A 3.5-inch quadcopter needs a propeller that turns anticlockwise, seen from above.
- Hover thrust is 0.73 N and peak thrust about 3.9 N.
- It must advance fast enough for 100 km/h at 27,000 rpm. Unloaded, on a full pack of 16.8 V, it can reach 52,100 rpm.
- It seats on a flat motor face, round a 1.5 mm shaft end that stands 4.7 mm high. Two M2 screws, 5 mm apart, come from above, 8 mm long; the motor offers 3.3 mm of thread and they must not go deeper.
- The frame comes within 46.3 mm of the shaft axis.
- Pilots hit branches and the ground, and replace propellers often.
- 6,000 a year. The blades may be no thinner than about 1 mm, except at their trailing edges.

100 km/h at 27,000 rpm is 27.8 / 450 = 62 mm a turn, so I set the pitch at 63.5 mm. The blades reach 44.9 mm, which clears the frame by 1.4 mm. Polycarbonate bends in a knock where a brittle plastic would snap.

Three blades carry the thrust, up to 8.8 mm wide. They follow the pitch closely from about half radius outward. Further in, their rise is held to 5 mm or less. They thin from 1.6 mm at the root to 1.1 mm near the tip, and the tail tapers to 0.25 mm.

At 52,100 rpm a 0.4 g blade pulls with about 0.0004 × 5,456² × 0.023 = 274 N. On roughly 8.7 mm² at the root that is 31 MPa, about half the yield of some 60.

The hub is 10.2 mm across and 5 mm high, so the screws enter the motor by 3 mm. Two blind pockets from below even out its thick section. Its side drafts both ways from mid-height, where the mould parts.

CAD program (CadQuery, mm):

```python
"""Propeller CCW."""

import math
import cadquery as cq

M2_CLEAR = 2.2
PILOT_D = 1.5
PROP_PITCH, BLADES, HUB_D, HUB_H, PROP_SCREWS, PROP_HOLE_D, PROP_CLOCK = 63.5, 3, 10.2, 5, 5, M2_CLEAR, 24
BLADE = [  # radius, leading edge, trailing edge, height of the middle, steepest rise, thickness
    (3.4, 3.1, -3.1, 2.5, 2.2, 1.6), (6.5, 3.6, -3.6, 2.4, 3.2, 1.6), (10, 4.1, -4.1, 2.3, 4.3, 1.5), (16, 4.4, -4.4, 2.2, 5.0, 1.4),
    (22.5, 4.5, -4.3, 2.2, 4.0, 1.2), (29, 4.3, -4.0, 2.2, 2.9, 1.1), (36, 3.8, -3.6, 1.9, 2.0, 1.1), (41, 3.1, -3.3, 1.7, 1.5, 1.1),
    (43.5, 2.3, -3.2, 1.5, 1.2, 1.1), (44.8, 0.8, -3.0, 1.3, 0.8, 1.1)]
NOSE_L, TAIL_L, TAIL_T, CAMBER = 0.6, 1.1, 0.25, 0.05
BLADE_WALL = 1.05
HUB_POCKET_D, HUB_POCKET_H, HUB_POCKETS = 2.4, 3.5, [(0, 2.9), (0, -2.9)]
PROP_HOLES = [(PROP_SCREWS / 2, 0), (-PROP_SCREWS / 2, 0)]


def blade_line(row, s, hand):
    """The point of a blade's mean line at s, from 0 at the leading to 1 at the trailing edge."""
    r, lead, trail, middle, steepest, _ = row
    rise = min(steepest, (lead - trail) * PROP_PITCH / (math.tau * r))
    return cq.Vector(r, hand * (lead + (trail - lead) * s), middle + rise * (0.5 - s) + CAMBER * (lead - trail) * (4 * s * (1 - s) - 0.5))


def blade_section(row, hand):
    """A round nose, a body that is nowhere thinner than BLADE_WALL, and a tail that tapers to a narrow land."""
    chord = row[1] - row[2]
    first, last = NOSE_L / chord, 1 - TAIL_L / chord
    steps, fullness = (0, 0.12, 0.3, 0.5, 0.75, 1), (0, 0.7, 1, 0.9, 0.5, 0)

    def skin(s, f, side):
        way = blade_line(row, s + 0.01, hand) - blade_line(row, s - 0.01, hand)
        least = BLADE_WALL * way.Length / abs(way.y)
        return blade_line(row, s, hand) + cq.Vector(0, 0, side * (least + max(row[5] - least, 0) * f) / 2)

    back, face = ([skin(first + (last - first) * t, f, side) for t, f in zip(steps, fullness)] for side in (1, -1))
    tail = [back[-1], *(blade_line(row, 1, hand) + cq.Vector(0, 0, side * TAIL_T / 2) for side in (1, -1)), face[-1]]
    nose = cq.Edge.makeSpline([back[0], blade_line(row, 0, hand), face[0]], tangents=[back[0] - back[1], face[1] - face[0]])
    return cq.Wire.assembleEdges([
        cq.Edge.makeSpline(back, parameters=steps),
        *(cq.Edge.makeLine(a, b) for a, b in zip(tail, tail[1:])),
        cq.Edge.makeSpline(face, parameters=steps),
        nose,
    ])


def propeller(hand):
    """hand is 1 for one that turns anticlockwise. The screws lie along x."""
    blade = cq.Solid.makeLoft([blade_section(row, hand) for row in BLADE])
    blades = cq.Workplane("XY").polarArray(0, hand * PROP_CLOCK, 360, BLADES).eachpoint(blade)
    holes = cq.Workplane("XY", origin=(0, 0, -HUB_H))
    pocket = cq.Solid.makeCone(HUB_POCKET_D / 2, HUB_POCKET_D / 2 - 0.1, HUB_POCKET_H)
    return (
        cq.Workplane("XZ")
        .polyline([(0, 0), (HUB_D / 2 - 0.04, 0), (HUB_D / 2, HUB_H / 2), (HUB_D / 2 - 0.04, HUB_H), (0, HUB_H)])
        .close()
        .revolve(360, (0, 0, 0), (0, 1, 0))
        .union(blades)
        .cut(holes.circle(PILOT_D / 2).extrude(3 * HUB_H))
        .cut(holes.pushPoints(PROP_HOLES).circle(PROP_HOLE_D / 2).extrude(3 * HUB_H))
        .cut(cq.Workplane("XY").pushPoints(HUB_POCKETS).eachpoint(pocket))
    )


result = propeller(1)
```
